The oven door's upper hinge is a steel plate screwed to the top of the cabinet. This cover hides the plate and its screw heads.

- Datum: the hinge pivot's axis and the cabinet's top; x to the right, y to the rear, in mm.
- Plate: 5 thick, with corners at (10, -9), (10, 90), (-26, 90), (-26, 31) and (-10, -9).
- Three screw heads, 9.5 in diameter and 2.75 high, stand on the plate at (0, 62), (0, 82) and (-18, 82).
- The plate offers two holes to the cover: 7 in diameter at (-17, 46), and 14 at (-5, 22). The second is countersunk at 90° to 18 on its underside.
- It goes on by hand, without tools, and stays on when knocked.
- A second oven may stand on top; its lowest screws come down to 20.7 above the cabinet's top.
- The surface below reaches 70 °C.
- 1,500 a year.

The plate already has two holes for the cover, so one can locate it and the other can hold it. I mould the cover in PA6, which stands 70 °C and stretches enough for a snap.

A hollow peg of about 6.7 mm enters the 7 mm hole and keeps the cover from turning. Round the 14 mm hole's axis stands a thin ring with a 14.5 mm bead, parted by slots into four fingers. Pushed through, the bead is squeezed by 0.25 mm all round, and then opens into the countersink. The same flexibility lets the bead strip off the mould's core without a slide, but only once the pin that forms the ring's bore has drawn back. Until then the fingers can't give inward, so the tool must draw that pin first, and with it the blades that form the slots.

With a closed ring, the cover is too stiff to go on by hand. Such a ring has to shrink as a hoop, by 0.25/7.25 = 3.4%. At 3.4%, PA6 that has taken up moisture bears about 30 MPa, so the lowest 1.5 mm of the 1.2 mm wall alone presses on the hole with 2π × 30 × 1.2 × 1.5 = 340 N. With the bead's 24° lead-in and a friction of 0.3, that takes a push of about 0.87 × 340 = 300 N, and more when the cover is fresh from the mould.

So the ring has four slots, 1.5 mm wide, from its free edge up to the roof. Its four fingers bend instead. Each is 6.9 mm long with a second moment of area of about 3.6 mm⁴, and even dry, at 3000 MPa, it presses with only 3 × 3000 × 3.6 × 0.25/6.9³ = 25 N. The push falls to about 0.87 × 4 × 25 = 87 N, which the palm of a hand can give. Moist, at 1000 MPa, the fingers press with 33 N together, and the bead's 45° back still holds the cover with about 1.86 × 33 = 61 N.

The shell is 10 mm high, well under the 20.7 mm available. Its roof is 1.6 mm thick, which leaves 8.4 mm inside. The screw heads end at 7.75 mm, so they clear it by 0.65 mm. The side walls are 2 mm and lean 2° so that they leave the mould.

CAD program (build123d, mm):

```python
"""Hinge cover."""

from build123d import *

HINGE_T = 5
HINGE_OUTLINE = [(13, -12), (13, 93), (-29, 93), (-29, 30), (-12, -12)]  # of the cover, about the pivot
HINGE_PEG = (-17, 46)
HINGE_SNAP = (-5, 22)
HINGE_COVER_H = 10
CUT = Mode.SUBTRACT


def turned(*outline, mode=Mode.ADD):
    """Revolves an outline of (radius, z) about the z axis."""
    with BuildPart() as ring:
        with BuildSketch(Plane.XZ):
            Polygon(*outline, align=None)
        revolve(axis=Axis.Z)
    add(ring.part, mode=mode)


def hinge_outline(inset, radius):
    with BuildSketch() as outline:
        Polygon(*HINGE_OUTLINE, align=None)
        if inset:
            offset(amount=-inset, kind=Kind.INTERSECTION)
        fillet(outline.vertices(), radius)
    return outline.sketch


roof = HINGE_COVER_H - 1.6
with BuildPart() as cover:
    extrude(hinge_outline(0, 5), HINGE_COVER_H, taper=2)
    fillet(cover.faces().sort_by(Axis.Z)[-1].edges(), 1.5)
    extrude(hinge_outline(2, 3), roof, taper=2, mode=CUT)
    with Locations(HINGE_PEG):  # locates it on the hinge plate
        turned((2.2, 1), (3.1, 1), (3.3, 1.5), (3.4, roof), (2.1, roof))
    with Locations(HINGE_SNAP):  # its bead snaps into the plate's countersink
        turned((5.9, 0.2), (6.8, 0.2), (7.25, 1.2), (7.25, 1.75), (7.05, 1.95), (7.05, HINGE_T), (7.5, roof), (5.8, roof))
        for size in (16, 1.5), (1.5, 16):  # slots up to the roof part the ring into four fingers
            Box(*size, 2 * roof, mode=CUT)

result = cover.part
```
